Inside a robot's cabinet, compressed air and electrics need separate rooms. This wall stands between them at x 320 mm from the arm's axis. Heights count from the floor, y from the centreline.

- Side walls: inner faces at y ±213 mm. At their feet are 2 mm flanges on the deck, whose bends end at z 234. Deck at z 230, roof's underside at z 1338.
- On the −y side it meets the post that carries both doors, about 10 kg each, and should stiffen it.
- Nine leads pass through, up to 9 mm thick, some with plugs on.
- Two air valves of 260 g hang on the air side, at y 120, z 800 and 980; each has two M4 screws 40 mm apart, one above the other.
- One M6 earth stud.
- Dry inside; 200 a year.

Welded to both side walls, a flat sheet becomes a bulkhead: it keeps the door post from twisting under an open door, which a screwed-in panel with play would not. So it is 2 mm DC01, 426 mm wide, filling the cabinet from wall to wall.

It starts at z 236, 6 mm above the deck. That clears the bends of the side walls' flanges by 2 mm, so its lower corners stay square and need no notches.

All leads share one 70 mm hole at y 50, z 660, lined with a grommet. The leads fill only a small part of it, which leaves room to pass plugs one after another. Four 4.5 mm holes carry the valves, and a 6.6 mm hole at y −90, z 400 the earth stud, on the door's side where it can be reached.

There is no bend; one laser program makes the whole part. It is coated with the shell, except for a disc of 16 mm round the earth stud's hole on the electrics' side. That is masked, because the earth wire's lug needs bare steel under it.

The model, in build123d:

```python
"""Partition."""

from build123d import *

CLEAR = {3: 3.4, 4: 4.5, 5: 5.5, 6: 6.6, 8: 9, 10: 11, 12: 13.5, 16: 17.5, 20: 22}
DECK_Z = 230
HALF_WIDTH = 215
TOP_Z = 1340
SHEET = 2
PARTITION_X, PARTITION_WAY, WAY_D = 320, (50, 660), 70
EARTH_AT = (-90, 400)
VALVE_AT, BLOW_VALVE_AT, VALVE_SCREW = (120, 800), (120, 980), 20  # on the partition
DOWN = (Align.CENTER, Align.CENTER, Align.MAX)
CUT = Mode.SUBTRACT
X = Vector(1, 0, 0)
Y = Vector(0, 1, 0)


def frame(origin, z, x):
    return Location(Plane(Vector(origin), x_dir=x, z_dir=z))


def block(x0, x1, y0, y1, z0, z1, mode=Mode.ADD):
    with Locations((x0, y0, z0)):
        Box(x1 - x0, y1 - y0, z1 - z0, align=Align.MIN, mode=mode)


def drilled(places, d, depth, above=0):
    with Locations(*[at * Pos(0, 0, above) for at in places]):
        Cylinder(d / 2, depth + above, align=DOWN, mode=CUT)


def on_partition(y, z):
    return frame((PARTITION_X - SHEET / 2, y, z), -X, -Y)


VALVE_HOLES = [on_partition(y, z + side * VALVE_SCREW) for y, z in (VALVE_AT, BLOW_VALVE_AT) for side in (-1, 1)]

with BuildPart() as part:
    block(PARTITION_X - SHEET / 2, PARTITION_X + SHEET / 2, SHEET - HALF_WIDTH, HALF_WIDTH - SHEET, DECK_Z + 6, TOP_Z - SHEET)
    drilled([on_partition(*PARTITION_WAY)], WAY_D, SHEET)
    drilled(VALVE_HOLES, CLEAR[4], SHEET)
    drilled([on_partition(*EARTH_AT)], CLEAR[6], SHEET)

result = part.part
```
